- Seals an outdoor connector housing against a cable jacket of any size from 5 to 7 mm, to IP67.
- All positions are from the housing's end face.
- Inward: a seat 11.4 mm across and 2 mm deep, with an opening of 8.7 mm in its floor.
- Outward: a clamp ring lies on the end face. Its base is 1.2 mm thick with a 9.6 mm bore. From there to 8.5 mm, eight fingers surround a space 11.2 mm across. Their tips close inward by up to 1.5 mm.
- The joint in the seat must be tight whatever the cable's size.
- A crimped contact with barbs 5.9 mm across passes through once, before clamping.
- -40 to 105 °C for about 25 years.
- Needed: 4,000,000 a year.

Two joints have to close, one on the housing and one on the cable, and they are kept apart. The foot is 2.5 mm long in a 2 mm seat, so the clamp ring squeezes it 20% before the cable matters. A groove 9.6 mm across and 1.2 wide takes the ring's base and holds the two together.

The sleeve is 11.2 mm outside with a 7.2 mm bore, which clears the thickest jacket. A rib 5.2 mm across and 3 long sits 3.8 to 6.8 mm out, well along the fingers, and so reaches a 5 mm jacket. A 7 mm jacket nearly fills the bore, so there the rib must bulge endways and into the fingers' slots. The sleeve ends at 7.8 mm, short of the fingers' tips.

Silicone stays soft over the whole temperature range. It is pressed in a mould parted at the end faces, so flash stays off the sealing bands. The rib stretches 38% as it strips off the core.

CAD program (CadQuery, mm):

```python
"""Cable seal. Foot, groove for the claw ring's base, and sleeve with a rib inside; the cable enters over the rib's flank."""

import cadquery as cq

SEAL_BORE, SEAL_D, SEAL_GROOVE_D = 7.2, 11.2, 9.6
SEAL_L = 7.8
SEAL_GRIP_D, SEAL_GRIP_L = 5.2, 3
SEAL_FOOT_L = 2.5  # the claw ring squeezes the foot 20% against the seat's floor
CLAW_BASE = 1.2


def turned(*outline):
    """The solid of an (x, radius) outline about the x axis."""
    return cq.Workplane("XZ").polyline(outline).close().revolve(360, (0, 0, 0), (1, 0, 0))


bore, grip, groove, skin = SEAL_BORE / 2, SEAL_GRIP_D / 2, SEAL_GROOVE_D / 2, SEAL_D / 2
flank = bore - grip
rib = SEAL_L - flank - SEAL_GRIP_L
seal = turned((-SEAL_FOOT_L, bore), (-SEAL_FOOT_L, skin), (0, skin), (0, groove), (CLAW_BASE, groove), (CLAW_BASE, skin),
              (SEAL_L, skin), (SEAL_L, bore), (SEAL_L - flank, grip), (rib, grip), (rib - flank, bore))

result = seal
```
